This part holds a rover wheel's two bearings and carries the landing load into the body's end plate. z runs outward from the gearmotor's mounting face, on the wheel's axis.

- End plate: recess 39 mm in diameter, floor at z = 3, outer face at z = 4. Four M3 screws come from inside at ±14 and ±8.5 mm and reach z = 8.
- Motor screw heads stand on the recess floor, up to z = 5.4 and 11.3 mm from the axis.
- Bearings: 21 mm outside, 5 wide, at z = 8 to 13 and 28 to 33. Pulled outward, they must stay in.
- The wheel turns around it with a 28.3 mm bore. A washer, 24 outside and 15 inside, rests on its outer end at z = 34.5. The hub passes there at 14.5 mm diameter.

Worst landing: 500 N across the axis at z = 32, plus 14 N m of tilt. Dusty ground. 20 a year.

Bearing alignment decides this part. I turn it from 6061-T6 bar and bore one straight 21 mm H7 seat for both bearings, then drill and tap the flange.

The flange is 38.97 mm in diameter, so it centres in the recess with 0.03 mm play. It is 5 mm thick, which gives the screws 5 mm of thread. A 24 mm counterbore, 3 mm deep, clears the motor's screw heads.

The barrel is 26 mm outside, leaving 1.15 mm to the turning wheel and a 2.5 mm wall around the bearings. At the flange the load is 14 N m + 500 N × 24 mm = 26 N m. Over the barrel's 990 mm³ that is 26 MPa.

A lip with an 18 mm hole, 1.5 mm thick, stops the outer bearing from being pulled out. It also gives the washer a flat face, and leaves 1.75 mm around the hub.

The part in FreeCAD (millimetres):

```python
"""Bearing housing. z is measured from the gearmotor's face."""

import FreeCAD as App
import Part
from FreeCAD import Vector

MOTOR_WALL, MOUNT_D, MOUNT_PLAY, MOUNT_T, MOUNT_PITCH, HEAD_ROOM_D, HEAD_ROOM_H = 3, 39, 0.03, 5, (28, 17), 24, 3
MOUNT_SCREWS = [(i * MOUNT_PITCH[0] / 2, j * MOUNT_PITCH[1] / 2) for i, j in ((-1, -1), (1, -1), (1, 1), (-1, 1))]
BOSS_D, BOSS_TOP, LIP_D, LIP_T, LEAD = 26, 34.5, 18, 1.5, 0.3
BEARING_D = 21
SHOULDER_Z = BOSS_TOP - LIP_T

flange, boss, seat, room = (MOUNT_D - MOUNT_PLAY) / 2, BOSS_D / 2, BEARING_D / 2, MOTOR_WALL + HEAD_ROOM_H
profile = [(HEAD_ROOM_D / 2, MOTOR_WALL), (flange - LEAD, MOTOR_WALL), (flange, MOTOR_WALL + LEAD), (flange, MOTOR_WALL + MOUNT_T), (boss, MOTOR_WALL + MOUNT_T),
           (boss, BOSS_TOP - LEAD), (boss - LEAD, BOSS_TOP), (LIP_D / 2, BOSS_TOP), (LIP_D / 2, SHOULDER_Z), (seat, SHOULDER_Z),
           (seat, room + 2 * LEAD), (seat + 2 * LEAD, room), (HEAD_ROOM_D / 2, room)]
points = [Vector(r, 0, z) for r, z in profile]
housing = Part.Face(Part.makePolygon(points + points[:1])).revolve(Vector(0, 0, 0), Vector(0, 0, 1), 360)
housing = housing.cut([Part.makeCylinder(1.5, BOSS_TOP, Vector(x, y, 0)) for x, y in MOUNT_SCREWS])

result = housing
Part.show(result)
```
